One pinion has to turn four others, all round a common centre. We want a ring that links them and is at the same time the outer race of its own ball bearing. Quantity: 300 a year.

Datum: underside of the fixed inner ring, on the axis. The driver has 18 teeth at 94 mm from the centre; the four driven pinions have 20 teeth at 96 mm. All are module 2, 20°, with teeth from z 3 to 17. Forty 8 mm balls run on a 105 mm circle at z 10; they go in through a plugged hole in the inner ring. The inner ring is 103.96 mm across and 18 mm high. A rubber seal strip, 1.8 mm thick when free, has to be held above it, with its lip on the inner ring's top.

A floor lies at z 2, a wall at radius 84, and a load passes over at z 27. The driver gives 25 N m, 34 at peak. Greased.

The two centre distances both give 76 teeth. At peak the driver pushes with 34 / 0.018 = 1.9 kN; over a 13 mm face that is about 170 MPa at the tooth root. Teeth and ball race both need a hard surface, so the ring is 42CrMo4, turned, hobbed, hardened and ground.

The teeth run from z 3 to 16. Their middle is only 0.5 mm from the plane of the balls, so tooth forces hardly tilt the ring. Above them the body drops to 144 mm, under the 147 mm root circle, and the hob runs out freely.

The 106 mm bore leaves 1 mm round the inner ring. Its race is two arcs of 4.16 mm radius, so each ball bears at 45° and holds the ring both radially and axially. A 109 mm groove at z 19 is 1.5 mm high, so it squeezes the seal by 0.3 mm and grips it. The top at z 22 stays 5 mm below the load. It also carries six M6 threads on a 130 mm circle.

CAD program (CadQuery, mm):

```python
"""Ring gear. The slewing bearing's outer ring. Origin: level with the inner ring's underside."""

import math
import cadquery as cq

MODULE, PRESSURE_ANGLE, BACKLASH, HOB_TIP = 2, 20, 0.08, 0.7
RING_TEETH = 76
PITCH = {3: 0.5, 4: 0.7, 5: 0.8, 6: 1, 8: 1.25}
EDGE = 0.5  # lead-in chamfer
RING_BORE, RING_D, RING_TOP, RING_PCD, RING_M = 106, 144, 22, 130, 6
RING_BOTTOM, RING_FACE, RING_TAP = 3, 13, 7
BALL_D = 8
BALL_PCD = 105
RACE_Z = 10
RACE_R, RACE_OFFSET = 0.52 * BALL_D, 0.1  # two arcs: the balls bear at 45 degrees and clear the groove's floor
LIP_GROOVE_D = 109
LIP_Z = 19
LIP_T = 1.5


def polar(r, angle):
    return r * math.cos(math.radians(angle)), r * math.sin(math.radians(angle))


def circle_of(pcd, count, start=0, at=(0, 0)):
    return [(at[0] + x, at[1] + y) for x, y in (polar(pcd / 2, start + 360 * k / count) for k in range(count))]


RING_HOLES = circle_of(RING_PCD, 6)


def tip_diameter(teeth):
    return MODULE * (teeth + 2)


def gear_outline(teeth):
    """Involute spur teeth with the root that the hob's rounded tip leaves; one tooth lies on +x."""
    alpha, step, pitch_r, tip_r = math.radians(PRESSURE_ANGLE), 360 / teeth, MODULE * teeth / 2, tip_diameter(teeth) / 2
    depth = 1.25 * MODULE - HOB_TIP
    shift = (math.pi * MODULE / 2 + BACKLASH) / 2 - depth * math.tan(alpha) - HOB_TIP / math.cos(alpha)

    def on_root(lean):
        x, y = depth / math.tan(lean) + HOB_TIP * math.cos(lean), pitch_r - depth - HOB_TIP * math.sin(lean)
        return math.hypot(x, y), step / 2 - math.degrees(math.atan2(x, y) - (depth / math.tan(lean) - shift) / pitch_r)

    def on_flank(r):
        lean = math.acos(min(pitch_r * math.cos(alpha) / r, 1))
        return r, math.degrees((math.pi * MODULE / 2 - BACKLASH) / (2 * pitch_r) + math.tan(alpha) - alpha - math.tan(lean) + lean)

    root = [on_root(math.radians(lean)) for lean in (90, 55, 35, 25, PRESSURE_ANGLE)]
    flank = [on_flank(root[-1][0] + (tip_r - root[-1][0]) * k / 5) for k in range(1, 6)]
    (root_r, foot), (_, land) = root[0], flank[-1]
    outline = cq.Workplane("XY").moveTo(*polar(root_r, -foot))
    for middle in (k * step for k in range(teeth)):
        rising, falling = ([polar(r, middle + side * half) for r, half in root + flank] for side in (-1, 1))
        outline = (
            outline.spline(rising[1:], includeCurrent=True)
            .threePointArc(polar(tip_r, middle), polar(tip_r, middle + land))
            .spline(falling[-2::-1], includeCurrent=True)
            .threePointArc(polar(root_r, middle + step / 2), polar(root_r, middle + step - foot))
        )
    return outline.close()


def drill_depth(m, thread):
    """A blind tapped hole is drilled three pitches deeper than its thread."""
    return thread + 3 * PITCH[m]


def tapped_hole(m, thread):
    """A blind thread down from z = 0, with its core hole and drill point."""
    core, depth = (m - PITCH[m]) / 2, drill_depth(m, thread)
    points = [(0, 0), (m / 2, 0), (m / 2, -thread), (core, -thread), (core, -depth), (0, -depth - core * math.tan(math.radians(20)))]
    return cq.Workplane("XZ").polyline(points).close().revolve(360, (0, 0), (0, 1))


def race_groove(side):
    """The slewing ring's pointed groove: side is 1 in the outer ring and -1 in the inner."""
    middle = BALL_PCD / 2 - side * RACE_OFFSET
    half_width, half_height = math.sqrt(RACE_R**2 - RACE_OFFSET**2), RACE_R - RACE_OFFSET
    return (
        cq.Workplane("XZ")
        .moveTo(middle - half_width, RACE_Z)
        .threePointArc((middle, RACE_Z + half_height), (middle + half_width, RACE_Z))
        .threePointArc((middle, RACE_Z - half_height), (middle - half_width, RACE_Z))
        .close()
        .revolve(360, (0, 0), (0, 1))
    )


outline, hole, groove = gear_outline(RING_TEETH), tapped_hole(RING_M, RING_TAP), race_groove(1)
collar = cq.Workplane("XY", origin=(0, 0, RING_BOTTOM)).circle(RING_D / 2).extrude(RING_TOP - RING_BOTTOM)
lip_groove = cq.Workplane("XY", origin=(0, 0, LIP_Z)).circle(LIP_GROOVE_D / 2).extrude(LIP_T)
holes = (
    cq.Workplane("XY", origin=(0, 0, RING_TOP))
    .pushPoints(RING_HOLES)
    .eachpoint(lambda loc: hole.val().moved(loc), useLocalCoordinates=True)
)

ring = outline.extrude(RING_FACE).translate((0, 0, RING_BOTTOM)).union(collar)
ring = ring.faces(">Z").workplane(origin=(0, 0, RING_TOP)).hole(RING_BORE)
ring = ring.faces(">Z").edges().chamfer(EDGE)
ring = ring.faces("<Z").edges("%CIRCLE").edges(cq.selectors.RadiusNthSelector(0)).chamfer(EDGE)
ring = ring.cut(groove).cut(lip_groove).cut(holes)

result = ring
```
